Four laser heads of 6 W each stand in a row on a 12 mm aluminium plate, over an area 172 mm long and 70 wide, and this piece carries their heat from the plate's underside into moving air. Taking the middle of that area as datum, an 80 mm fan blows along the row, in line with it, with its centre 45 below the plate and its face 30 from the row's end. Room air reaches 30 °C and the plate should stay within 20 K of it; 500 a year.

The heat is 24 W and the air runs lengthwise, so a section with straight fins does the work, and one extruded profile gives it. 6063 aluminium is sawn to 172, drilled in a jig and anodised.

Eight fins, 24 high, 2 thick and 10 apart, hang 4 to 28 below the plate, in the upper part of the fan's stream. With the base between them they offer about 0.079 m². At 25 W/m²K in the fan's air that means 24/(25 x 0.079) = 12 K, to be tested. In still air it would be several times more.

The base is 92 wide. That covers the lasers' width and leaves a margin outside the fins, where four M3 screws at ±70 and ±41 pull it against the plate with room for their heads.

CAD program (OpenSCAD, mm):

```openscad
/*
Heat sink. Lies on paste under the optical plate, below the four lasers and in line with the fan.

Drawn upside down: z = 0 is the face against the plate, and the fins, which hang in use, point up.
*/

$fn = 96;

M3_HOLE = 3.4;
SINK = [172, 92, 4];
FINS = 8;
FIN = [2, 24, 10]; // a fin's thickness, height and pitch
SINK_SCREWS = [for (x = [-70, 70], y = [-41, 41]) [x, y]];

thick = FIN[0];
high = FIN[1];
pitch = FIN[2];
fillet = 0.8;
eps = 0.1;

module fins() {
    for (i = [0 : FINS - 1])
        translate([(i - (FINS - 1) / 2) * pitch - thick / 2, 0])
            square([thick, SINK[2] + high]);
}

// Section across the fins; the plate runs on below z = 0 so that its bottom edges are cut sharp
module profile() {
    difference() {
        offset(r = fillet) offset(delta = -fillet) // fin tips and plate edges
            offset(r = -fillet) offset(delta = fillet) // fin roots
                union() {
                    translate([-SINK[1] / 2, -SINK[2]])
                        square([SINK[1], 2 * SINK[2]]);
                    fins();
                }
        translate([-SINK[1] / 2 - 1, -2 * SINK[2]])
            square([SINK[1] + 2, 2 * SINK[2]]);
    }
}

module sink() {
    difference() {
        translate([-SINK[0] / 2, 0, 0])
            rotate([90, 0, 90])
                linear_extrude(height = SINK[0])
                    profile();
        for (p = SINK_SCREWS)
            translate([p[0], p[1], -eps])
                cylinder(d = M3_HOLE, h = SINK[2] + 2 * eps);
    }
}

sink();
```
